The pod ends a quadcopter's arm, carries the motor and houses its speed controller. Datum: motor axis, z 0 on the arm's centre line, x outboard.

- Arm tube, 20 outside and 18 bore, ends at x -26 and carries the leads. A 3 mm dowel enters from below at x -44.
- Motor, 43 across, sits at z 10 on four M3 screws from below, on a 25 circle at 45°.
- Its plug hangs through at y 15 in a collar of 14.3 x 8.1, with a flange of 16.3 x 10.1 x 1 under the motor. The flange must float, but not pull through.
- A cap, 48 across, closes the underside at z -10 with four M2.5 screws on a 40 circle at 45°. The controller on it is 33 across, 13 high, and reaches y 18.7.
- A lamp lens, 15.6 wide and 11.7 high, faces outboard.

Thrust 29 N, torque 0.58 N m, rain. 400 a year.

Motor, plug and tube must sit true to each other, so the pod is one piece, milled from 6061 and anodised. At 400 a year a casting tool would not pay.

The body is a cup open below, 48 across with 1.75 walls and a 2.5 roof. Four 6 mm bosses grow out of the wall for the cap's threads. The corners beside them have 3.2 radii, so a 6 mm cutter can clear the room.

The roof has a window with 0.3 play round the collar and a recess 1.4 deep for its 1 mm flange. The motor's base closes the recess, so metal takes the plug's pull and push.

A neck as wide as the tube leads to a spigot of 17.8, 26 long, which leaves 0.1 for adhesive. Its 14 mm bore passes the leads. At the shoulder the thrust gives 29 x 26 / 342 = 2.2 MPa. A 3.05 hole takes the dowel. The outboard wall is cut open, 16 x 12, for the lens.

The part in CadQuery (millimetres):

```python
"""Motor pod."""

import cadquery as cq

ARM_LENGTH = 320
ARM_D = 20
ARM_PIN_HOLE = 3.05
POD_D = 48
POD_H = 20
POD_WALL = 1.75
POD_ROOF = 2.5
POD_CHAMFER = 1.5
POD_NECK, POD_SPIGOT_D, POD_SPIGOT_L, POD_BORE = 26, 17.8, 26, 14
POD_SCREW_R, POD_BOSS_D, POD_THREAD = 20, 6, 6
LENS_W, LENS_H = 16, 12
LEAD_Y = 15
PHASE_PLUG = (11.5, 5.3)
PLUG_COLLAR_WALL = 1.4
PLUG_FLANGE = 1
PLUG_RECESS = 1.4
PLUG_COLLAR_FLOAT = 0.3
MOTOR_PCD = 25
LEG_AT = 276
CLEAR = {2: 2.3, 2.2: 2.5, 2.5: 2.8, 2.9: 3.2, 3: 3.3}  # holes for screws
PITCH = {2: 0.4, 2.5: 0.45, 3: 0.5}

r, top = POD_D / 2, POD_H / 2


def upright(d, ring_r, z, height):
    """Four upright rods on a ring, from z."""
    return (
        cq.Workplane("XY", origin=(0, 0, z))
        .polarArray(ring_r, 45, 360, 4)
        .circle(d / 2)
        .extrude(height)
    )


def tapped(d, ring_r, z, depth):
    """Blind threads, with two pitches of core hole under them."""
    core = upright(d - PITCH[d], ring_r, z, depth + 2 * PITCH[d])
    return upright(d, ring_r, z, depth).union(core)


def phase_plug(grow, depth):
    """The outline of the MR30 motor plug, sunk from the top."""
    return (
        cq.Workplane("XY", origin=(0, LEAD_Y, top))
        .slot2D(PHASE_PLUG[0] + 2 * grow, PHASE_PLUG[1] + 2 * grow)
        .extrude(-depth)
    )


neck = cq.Workplane("XY", origin=(-POD_NECK, 0, 0)).box(
    POD_NECK, ARM_D, POD_H, centered=(False, True, True)
)
part = (
    cq.Workplane("XY", origin=(0, 0, -top))
    .circle(r)
    .extrude(POD_H)
    .union(neck)
    .edges("|Z")
    .filter(lambda e: -POD_NECK + 1 < e.Center().x < 0)
    .fillet(4.5)
    .faces(">Z")
    .edges("not <X")
    .chamfer(POD_CHAMFER)
)

# bonded into the arm tube
arm_end = cq.Workplane("YZ", origin=(-POD_NECK - POD_SPIGOT_L, 0, 0))
spigot = (
    arm_end.circle(POD_SPIGOT_D / 2)
    .extrude(POD_SPIGOT_L)
    .faces("<X")
    .edges()
    .chamfer(0.5)
)
part = part.union(spigot)

room = (
    cq.Workplane("XY", origin=(0, 0, -top))
    .circle(r - POD_WALL)
    .extrude(POD_H - POD_ROOF)
    .cut(upright(POD_BOSS_D, POD_SCREW_R, -top, POD_H - POD_ROOF))
    .edges("|Z")
    .filter(lambda e: abs(e.Center().y) > 1)
    .fillet(3.2)
)
lens = cq.Workplane("XY", origin=(r - 6, 0, -top)).box(
    6, LENS_W, LENS_H, centered=(False, True, False)
)
bore = (
    cq.Workplane("YZ", origin=(-POD_NECK - POD_SPIGOT_L, 0, 0))
    .circle(POD_BORE / 2)
    .extrude(POD_SPIGOT_L + 7)
)
part = part.cut(room).cut(lens).cut(bore)

# motor seat: 4 x M3 on 25
part = part.cut(upright(CLEAR[3], MOTOR_PCD / 2, top, -POD_ROOF))

arm_pin = (
    cq.Workplane("XY", origin=(LEG_AT - ARM_LENGTH, 0, 0))
    .circle(ARM_PIN_HOLE / 2)
    .extrude(-top)
)
part = part.cut(arm_pin)

part = part.cut(phase_plug(PLUG_COLLAR_WALL + PLUG_COLLAR_FLOAT, POD_ROOF))
# seat of the plug collar's flange
part = part.cut(phase_plug(PLUG_COLLAR_WALL + PLUG_COLLAR_FLOAT + PLUG_FLANGE, PLUG_RECESS))

part = part.cut(tapped(2.5, POD_SCREW_R, -top, POD_THREAD))

result = part
```
